The rotor of this stepping servo motor is made of six packs of 23 sheets, in pairs with a ring magnet between the two packs. Design the sheet.

- Shaft: 16.96 mm across, with a slot 4 mm wide whose floor is 7.2 mm from the axis.
- Stator: 47 mm bore, teeth 1.2 mm wide at a pitch of 7.2°; the air gap is to be 0.14 mm.
- Magnets: 43 mm outside, 17 mm bore, 3 mm thick, magnetised along the axis.
- The two packs of a pair must stand half a tooth pitch apart.
- One stamping tool for all packs; 276,000 sheets a year.
- A pack is 11.5 mm long. Together they give 6.3 N m.

Half a tooth pitch between paired packs would normally take two sheets or two slots in the shaft. Here the lug in the 17 mm bore lies a quarter pitch, 1.8°, off the nearest tooth. A pack turned over puts its teeth 1.8° to the other side, so the pair stands 3.6° apart with one tool and one slot.

The lug is 3.96 mm wide for 0.04 mm of play in the slot, and ends 0.2 mm above its floor, so that the bore centres the sheet and not the lug.

The sheet is 0.5 mm M400-50A, stamped. It has 50 teeth, 1.2 mm wide like the stator's, and 1.5 mm deep. Their roots lie on 43.7 mm, just outside the 43 mm magnet, so the magnet feeds nearly the whole disc and does not bridge the tooth gaps. The outside is 46.72 mm, ground once the packs are bonded on the shaft, because stamped sheets alone would not hold a gap of 0.14 mm. The tool therefore stamps it at 46.82 mm, which leaves 0.05 mm a side to grind; the model shows the sheet as ground.

The model, in build123d:

```python
"""Rotor lamination."""

from math import radians, sin
from build123d import *

SHEET = 0.5
STATOR_BORE = 47
AIR_GAP = 0.14
TOOTH_W = 1.2
ROTOR_TOOTH_H = 1.5
ROTOR_D, ROTOR_TEETH, ROTOR_BORE = STATOR_BORE - 2 * AIR_GAP, 50, 17
TOOTH_PITCH = 360 / ROTOR_TEETH
LUG_SLOT_W, LUG_SLOT_FLOOR, LUG_CLEAR, LUG_PLAY = 4, 7.2, 0.2, 0.04


def tooth_gap(r, depth):
    """The gap between two teeth on radius r, about +x; depth runs outward, or inward if negative."""
    half = r * sin(radians(TOOTH_PITCH / 2)) - TOOTH_W / 2
    clear = r - 0.1 * depth
    return [(clear, -half), (r + depth, -0.8 * half), (r + depth, 0.8 * half), (clear, half)]


ROTOR_GAPS = [TOOTH_PITCH * (k + 0.25) for k in range(ROTOR_TEETH)]  # a quarter pitch off the lug: a pack turned over is half a pitch on


def rotor_bore():
    """The bore with the lug that runs in the shaft's slot."""
    with BuildSketch() as bore:
        Circle(ROTOR_BORE / 2)
        with Locations((LUG_SLOT_FLOOR + LUG_CLEAR, 0)):
            Rectangle(LUG_SLOT_W, LUG_SLOT_W - LUG_PLAY, align=(Align.MIN, Align.CENTER), mode=Mode.SUBTRACT)
    return bore.sketch


def rotor_rim(stock=0):
    with BuildSketch() as rim:
        Circle(ROTOR_D / 2 + stock)
        with Locations(*[Rot(0, 0, a) for a in ROTOR_GAPS]):
            Polygon(*tooth_gap(ROTOR_D / 2, -ROTOR_TOOTH_H)[::-1], align=None, mode=Mode.SUBTRACT)
    return rim.sketch


with BuildPart() as sheet:
    with BuildSketch():
        add(rotor_rim())
        add(rotor_bore(), mode=Mode.SUBTRACT)
    extrude(amount=SHEET)

result = sheet.part
```
